At the tail of a quadcopter, three antennas need a mount that gives way in a crash. Two standoffs, 4.7 mm in diameter and 18 mm apart, stand in a 5 mm gap between a support plate and the deck above, which is 2 mm thick. Take the point midway between the standoffs, on the support plate, as datum. The deck's tail ends 4.2 mm behind the standoffs' axes; between them its edge is hollowed to a radius of 8 mm about a point 8.5 mm behind the datum. A screw in the support plate sits 1.9 mm ahead of the datum, and its 6 mm head stands 0.2 mm proud. The deck's screws sit over the standoffs with 6 mm heads, and the deck must come off while the antennas stay in place. Two antennas have tubes of 3 to 3.2 mm with an aerial under 2.2 mm that arrives from the front, above the deck. The third has a stem of 3.4 to 3.6 mm, and its lead runs forward in the gap. Volume is 400 a year.

The mount has to stretch, grip and bend, which points to TPU. It is injection moulded: two halves part on top of the rings, a blade comes in from the front under the horns, and a rear slide forms the sockets. That is a dear tool for 400 a year, and the part's main cost risk.

Two closed rings, 4.9 mm high, fit the 5 mm gap and are shut in by the deck. Their bores are 4.5 mm, 0.2 mm under the standoffs. Outside they have 1 degree of draft.

Behind the deck a fork carries two horns on necks 5 mm high and 2 mm thick. The horns reach over the deck's screws, and the necks bend back to free them. With the camera cage off, the deck then slides forward and out with the antennas still fitted.

The tube sockets are 2.8 mm and 5 mm deep, with a 2.2 mm way for the aerial. The stem's socket is 3.2 mm and open to the front.

The model, in CadQuery:

```python
"""Antenna holder. Two closed rings on the tail standoffs, shut in under the deck, and a fork behind the deck with a socket in each horn."""

import math
import cadquery as cq

HEAD_RIM = 0.2
STANDOFF_D = 4.7
ARM_T = 6
BOTTOM_T = 2.5
PLATE_T = 2
INSIDE_HEIGHT = 22
SUPPORT_HEIGHT = 15  # a digital video transmitter of up to 14.5 goes under the rear support, the battery strap over it
ARM_Z = HEAD_RIM + PLATE_T
BOTTOM_Z = ARM_Z + ARM_T
FLOOR_Z = BOTTOM_Z + BOTTOM_T
SUPPORT_Z = FLOOR_Z + SUPPORT_HEIGHT
HOLDER_Z = SUPPORT_Z + PLATE_T
TOP_Z = FLOOR_Z + INSIDE_HEIGHT
PLAY = 0.1  # between the rings and the deck

TAIL_POST = (9, -87.5)
LEAD_IN = 0.3
STRETCH = 0.2  # by which a bore is smaller than what it grips
DRAFT = 1  # degrees, on the rings and the web; the bores grip and have none, and the fork bends off its steel
HOLDER_W, HOLDER_H, RING_D = 26.4, TOP_Z - HOLDER_Z - PLAY, 7.6
WEB_Y, FORK_Y, BOW, BOW_R = -1.2, (-4.5, -6.5), 0.6, 40
CROWN_Y, CROWN_R, CROWN_Z = -8.5, 7.6, 6.6  # the web rises into the hollow of the deck's tail
SADDLE_Z, SADDLE_R = 6, 9
HORN_X, HORN_D, SHORT_HORN_Y, STALK_D, EYE_Y, EYE_D, EYE_HOLE_D = 10.5, 6.6, -0.3, 5.4, 5.2, 7.4, 2
NECK_H = 5  # from the rings to the horns: the fork bends back here, off the tail screws
HORN_FOOT = HOLDER_H + NECK_H
HORN_Z = HORN_FOOT + HORN_D / 2
TUBE_D, TUBE_DEPTH, AERIAL_D = 3, 5, 2.2  # sockets for two antenna tubes of 3 to 3.2; the aerial comes in from the front
STEM_D, STEM_Z = 3.4, 2.9  # a socket for a video antenna's stem of 3.4 to 3.6; its lead runs on between deck and rear support


def touch(corner, centre, radius, hand):
    """The point where a line from a corner runs tangent onto a boss."""
    dx, dy = corner[0] - centre[0], corner[1] - centre[1]
    angle = math.atan2(dy, dx) + hand * math.acos(radius / math.hypot(dx, dy))
    return centre[0] + radius * math.cos(angle), centre[1] + radius * math.sin(angle)


def rings_and_web():
    """The two rings and the web between them, drafted from the parting down."""
    front, back = FORK_Y
    ring, ring_r, side = (TAIL_POST[0], 0), RING_D / 2, HOLDER_W / 2
    web_x = ring[0] - ring_r - 0.5
    inner = touch((web_x, WEB_Y), ring, ring_r, -1)
    outer = touch((side, front), ring, ring_r, 1)
    top = (
        cq.Workplane("XY", origin=(0, 0, HOLDER_H))
        .moveTo(web_x, WEB_Y)
        .lineTo(*inner)
        .threePointArc((ring[0], ring_r), outer)
        .lineTo(side, front)
        .lineTo(side, back)
        .lineTo(-side, back)
        .lineTo(-side, front)
        .lineTo(-outer[0], outer[1])
        .threePointArc((-ring[0], ring_r), (-inner[0], inner[1]))
        .lineTo(-web_x, WEB_Y)
        .close()
        .val()
    )
    inset = HOLDER_H * math.tan(math.radians(DRAFT))
    bottom = top.offset2D(-inset, "intersection")[0].translate(cq.Vector(0, 0, -HOLDER_H))
    return cq.Workplane(obj=cq.Solid.makeLoft([top, bottom]))


def antenna_sockets():
    """The three bores of the antenna holder, from its rear face, each with a lead-in."""
    back = FORK_Y[1]
    tube_r, stem_r = (TUBE_D - STRETCH) / 2, (STEM_D - STRETCH) / 2
    tube = [(tube_r + LEAD_IN, back), (tube_r, back + LEAD_IN), (tube_r, back + TUBE_DEPTH), (AERIAL_D / 2, back + TUBE_DEPTH)]
    stem = [(stem_r + 2 * LEAD_IN, back), (stem_r, back + 2 * BOW)]
    sockets = cq.Workplane("XY")
    for x, z, section, end in ((-HORN_X, HORN_Z, tube, SHORT_HORN_Y), (HORN_X, HORN_Z, tube, EYE_Y + EYE_D / 2), (0, STEM_Z, stem, WEB_Y)):
        socket = (
            cq.Workplane("XY", origin=(x, 0, z))
            .polyline([(0, back), *section, (section[-1][0], end + 1), (0, end + 1)])
            .close()
            .revolve(360, (0, 0, 0), (0, 1, 0))
        )
        sockets = sockets.add(socket)
    return sockets.vals()


front, back = FORK_Y
ring = (TAIL_POST[0], 0)

crown = (
    cq.Workplane("XY", origin=(0, (WEB_Y + back) / 2, HOLDER_H))
    .rect(HOLDER_W, WEB_Y - back)
    .extrude(CROWN_Z - HOLDER_H)
    .intersect(cq.Workplane("XY", origin=(0, CROWN_Y, HOLDER_H)).circle(CROWN_R).extrude(CROWN_Z - HOLDER_H))
)

fork = (
    cq.Workplane("XZ", origin=(0, back, 0))
    .polyline([
        (0, SADDLE_Z),
        (HORN_X, HORN_FOOT + 1),
        (HOLDER_W / 2, HORN_FOOT + 1),
        (HOLDER_W / 2, HOLDER_H),
        (-HOLDER_W / 2, HOLDER_H),
        (-HOLDER_W / 2, HORN_FOOT + 1),
        (-HORN_X, HORN_FOOT + 1),
    ])
    .close()
    .extrude(back - front)
    .edges(cq.selectors.NearestToPointSelector((0, (front + back) / 2, SADDLE_Z)))
    .fillet(SADDLE_R)
)

holder = rings_and_web().union(crown).union(fork)

for x, d, end in ((-HORN_X, HORN_D, SHORT_HORN_Y), (HORN_X, STALK_D, EYE_Y)):
    horn = (
        cq.Workplane("XZ", origin=(x, back, 0))
        .moveTo(-d / 2, HORN_FOOT)
        .lineTo(d / 2, HORN_FOOT)
        .lineTo(d / 2, HORN_Z)
        .threePointArc((0, HORN_Z + d / 2), (-d / 2, HORN_Z))
        .close()
        .extrude(back - end)
    )
    holder = holder.union(horn)

eye = cq.Workplane("XY", origin=(HORN_X, EYE_Y, HORN_FOOT)).circle(EYE_D / 2).extrude(HORN_D)
eye_hole = cq.Workplane("XY", origin=(HORN_X, EYE_Y, HORN_Z)).circle(EYE_HOLE_D / 2).extrude(HORN_D)
bow = cq.Workplane("XY", origin=(0, back + BOW - BOW_R, 0)).circle(BOW_R).extrude(2 * HORN_Z, both=True)
holder = holder.union(eye).cut(eye_hole).cut(bow)

holder = (
    holder.faces("<Z")
    .workplane(origin=(0, 0, 0))
    .pushPoints([ring, (-ring[0], ring[1])])
    .cskHole(STANDOFF_D - STRETCH, STANDOFF_D - STRETCH + 2 * LEAD_IN, 90, depth=HOLDER_H)
)

for socket in antenna_sockets():
    holder = holder.cut(cq.Workplane(obj=socket))

result = holder
```
